- First reduction wheel of a small servo, driven by the motor.
- Motor pinion: 10 teeth, module 0.3, 20 degrees, shifted out by 0.5 module; centre distance 5.25 mm; ratio 2.5 to 1.
- z 0 is the wheel's underside. The motor pinion spans z −0.5 to 1.3 mm.
- A flat plate lies at z −0.6 mm, and another wheel passes over this one at z 1.6 mm.
- It sits on a steel 13-tooth pinion, module 0.3, also shifted by 0.5, whose teeth are turned down to 4.2 mm across the tips there. It must turn with that pinion.
- Motor torque at stall is 0.0152 N m. Speed is up to 8,700 rpm at 7.4 V.
- Greased, in a closed case. Play in the gearing should be small.
- 200,000 a year.

At stall the tooth force is only 0.0152 / 0.0015 = 10 N. Over a 1.21 mm face that makes roughly 100 MPa at the root, so brass strip is enough and no hardening follows. The blank is stamped, the hole broached and the 25 teeth hobbed.

The motor pinion is shifted out, so this wheel is shifted in by the same half module, and the centre distance stays at the plain 5.25 mm. Its teeth are thinned by 0.03 mm for running play. The thickness of 1.21 mm leaves 0.39 mm to the wheel above.

The hole copies the pinion's cut-down teeth. Torque passes over their flanks, so the press fit need not carry it: the hole is 0.01 mm tight on the tips and 0.1 mm clear of the roots. A hard press would close the pinion's thin rim onto its pin.

CAD program (CadQuery, mm):

```python
"""Input wheel."""

import math
import cadquery as cq

STAGES = {1: (0.3, 10, 25, 1.21), 2: (0.3, 13, 53, 1.21), 3: (0.3, 15, 51, 1.21), 4: (0.3, 14, 52, 3.04), 5: (0.5, 12, 32, 4.5)}
SHIFT, BACKLASH, PRESSURE_ANGLE = 0.5, 0.03, 20  # pinions are shifted out and wheels in
STUB_D = {2: 4.2, 3: 4.7, 4: 4.5, 5: 6.6}  # the pinions' teeth are turned down to this where the wheel sits
STUB_PRESS, STUB_ROOT_PLAY = 0.01, 0.1  # a wheel grips the stub's tips only, which closes the running bore by 0.005


def tip_radius(stage, wheel):
    m, pinion_teeth, wheel_teeth, _ = STAGES[stage]
    return m * (wheel_teeth / 2 + 1 - SHIFT if wheel else pinion_teeth / 2 + 1 + SHIFT)


def tooth_gaps(module, teeth, shift, thinning, width, shallower=0):
    """The gaps between involute teeth, with a tooth on +x."""
    pitch_r, alpha = module * teeth / 2, math.radians(PRESSURE_ANGLE)
    base_r, root_r = pitch_r * math.cos(alpha), pitch_r + module * (shift - 1.25) + shallower
    start_r, end_r = max(base_r, root_r), pitch_r + module * (shift + 1.05)
    thickness = module * (math.pi / 2 + 2 * shift * math.tan(alpha)) - thinning

    def flank(r):
        roll = math.acos(min(base_r / r, 1))
        half = math.pi / teeth - thickness / (2 * pitch_r) - (math.tan(alpha) - alpha) + (math.tan(roll) - roll)
        return r * math.cos(half), r * math.sin(half)

    side = [flank(start_r + (end_r - start_r) * (k / 5) ** 1.5) for k in range(6)]
    other_side = [(x, -y) for x, y in reversed(side)]
    root_x, root_y = flank(root_r)

    gap = cq.Workplane("XY").moveTo(root_x, root_y)
    if root_r < base_r:
        gap = gap.lineTo(*side[0])
    gap = (
        gap.spline(side[1:], includeCurrent=True)
        .threePointArc((end_r, 0), other_side[0])
        .spline(other_side[1:], includeCurrent=True)
    )
    if root_r < base_r:
        gap = gap.lineTo(root_x, -root_y)
    gap = gap.threePointArc((root_r, 0), (root_x, root_y)).close().extrude(width).val()

    return (
        cq.Workplane("XY")
        .polarArray(0, 180 / teeth, 360, teeth)
        .eachpoint(lambda loc: gap.moved(loc))
    )


def stub_hole(stage, width):
    """The hole that is pressed over a pinion's stub: tight on the tips, at size on the flanks and clear of the roots."""
    module, teeth, _, _ = STAGES[stage]
    return (
        cq.Workplane("XY")
        .circle((STUB_D[stage] - STUB_PRESS) / 2)
        .extrude(width)
        .cut(tooth_gaps(module, teeth, SHIFT, 0, width, shallower=STUB_ROOT_PLAY))
    )


stage = 1

module, _, teeth, width = STAGES[stage]
result = (
    cq.Workplane("XY")
    .circle(tip_radius(stage, True))
    .extrude(width)
    .cut(stub_hole(stage + 1, width))
    .cut(tooth_gaps(module, teeth, -SHIFT, BACKLASH, width))
)
```
